- Follows a carburetor's choke. When the choke is shut it holds up the tail of a fast idle cam; it also lets full throttle push a shut choke open, and releases a lock on the second throttles.
- Datum: pivot axis, choke shut, x right, y up, seen from the choke side; depths from the lever's outer face, away from that side. It turns 55° anticlockwise as the choke opens.
- Pivot: 5.96 mm shoulder, 3.3 mm long, shared with the 1.5 mm cam just outside.
- Choke rod: 3 mm wire hook at (-18, 4.5).
- Cam's tail: its lower edge runs 2 mm above the radial line at 141° and reaches past radius 22.
- Throttle arm: 2.5 mm thick, from depth 8.1, arriving from above near (-16.5, 13.4).
- Lock's tail: in this lever's plane, tapering from 3 mm radius at its pivot (-31.3, 0) to 1.2 mm radius at its tip (-14.3, -8.5), to be pressed down from half-open onward by about 16.5°, which frees the lock.
- Torque under 50 Nmm. Engine bay. 30,000 a year.

The cam and the throttle arm both have to be met on the same side of the pivot but at different depths. One finger can serve both, so I blank a flat lever from 1.5 mm DC01 and bend a single 4 mm tab outward at 141°. It passes under the cam's tail and runs on to depth 11.6, 1 mm beyond the throttle arm. The part is then zinc plated.

Its upper edge is 2 mm above the radial line, just where the tail rests. The tail only lies on it, so the choke can open and leave the cam behind when the throttle is still holding it.

The throttle arm pushes the finger edgewise. 50 Nmm at about 21 mm is 2.4 N, some 8 mm above the bend, which gives 5 MPa.

The rod's hole is 3.2 mm, in an end of 4 mm radius. After about 13°, a quarter of the travel, that rounded end comes down on the lock's tail, and at about 28°, half-way, it has turned the tail the 16.5° that frees the lock, so no further tab is needed. The pivot hole is 6.1 mm.

CAD program (CadQuery, mm):

```python
"""Trip lever. Turns with the choke. Its finger lifts the cam as the choke shuts, and reaches on into the way of the throttle lever."""

from math import acos, atan2, cos, degrees, hypot, radians, sin
import cadquery as cq

EYE = 3.2
LEVER = 1.5
HEAVY_LEVER = 2.5
TRIP_Y = 87.4
FAR_LEVER_Y = 97
CAM_PIN = (-18, 4.5)
FINGER, FINGER_TURN, FINGER_WIDTH = 19, 141, 4  # of the trip lever


def swing(point, angle, about=(0, 0)):
    """A point turned anticlockwise and set off from a pivot."""
    c, s = cos(radians(angle)), sin(radians(angle))
    return about[0] + c * point[0] - s * point[1], about[1] + s * point[0] + c * point[1]


def belt(circles):
    """The outline of a belt laid anticlockwise round circles (x, y, r)."""
    runs = []
    for (x0, y0, r0), (x1, y1, r1) in zip(circles, circles[1:] + circles[:1]):
        out = degrees(atan2(y1 - y0, x1 - x0) - acos((r0 - r1) / hypot(x1 - x0, y1 - y0)))
        runs.append((swing((r0, 0), out, (x0, y0)), swing((r1, 0), out, (x1, y1))))
    outline = cq.Workplane("XY").moveTo(*runs[0][0])
    for (_, b), (c, _) in zip(runs, runs[1:] + runs[:1]):
        outline = outline.lineTo(*b)
        if hypot(c[0] - b[0], c[1] - b[1]) > 1e-6:
            outline = outline.tangentArcPoint(c, relative=False)
    return outline.close()


arm = belt([(0, 0, 6), (*CAM_PIN, 4)]).extrude(LEVER)
finger = (
    belt([(0, 0, 6), (FINGER - 1.5, -FINGER_WIDTH / 2, 0), (FINGER - 1.5, 5, 0)])
    .extrude(LEVER)
    .rotate((0, 0, 0), (0, 0, 1), FINGER_TURN)
)

# height is what stands beyond the bend
height = FAR_LEVER_Y + HEAVY_LEVER + 1 - TRIP_Y - 2 * LEVER
tab = (
    cq.Workplane("XZ")
    .moveTo(FINGER - 2.5, 0)
    .lineTo(FINGER, 0)
    .tangentArcPoint((FINGER + LEVER, -LEVER), relative=False)
    .lineTo(FINGER + LEVER, -LEVER - height)
    .lineTo(FINGER + 2 * LEVER, -LEVER - height)
    .lineTo(FINGER + 2 * LEVER, -LEVER)
    .tangentArcPoint((FINGER, LEVER), relative=False)
    .lineTo(FINGER - 2.5, LEVER)
    .close()
    .extrude(FINGER_WIDTH / 2, both=True)
    .faces("<Z")
    .edges("|X")
    .fillet(0.8)
    .rotate((0, 0, 0), (0, 0, 1), FINGER_TURN)
)

result = (
    arm.union(finger)
    .union(tab)
    .faces(">Z")
    .workplane(origin=(0, 0, 0))
    .hole(6.1)
    .pushPoints([CAM_PIN])
    .hole(EYE)
)
```
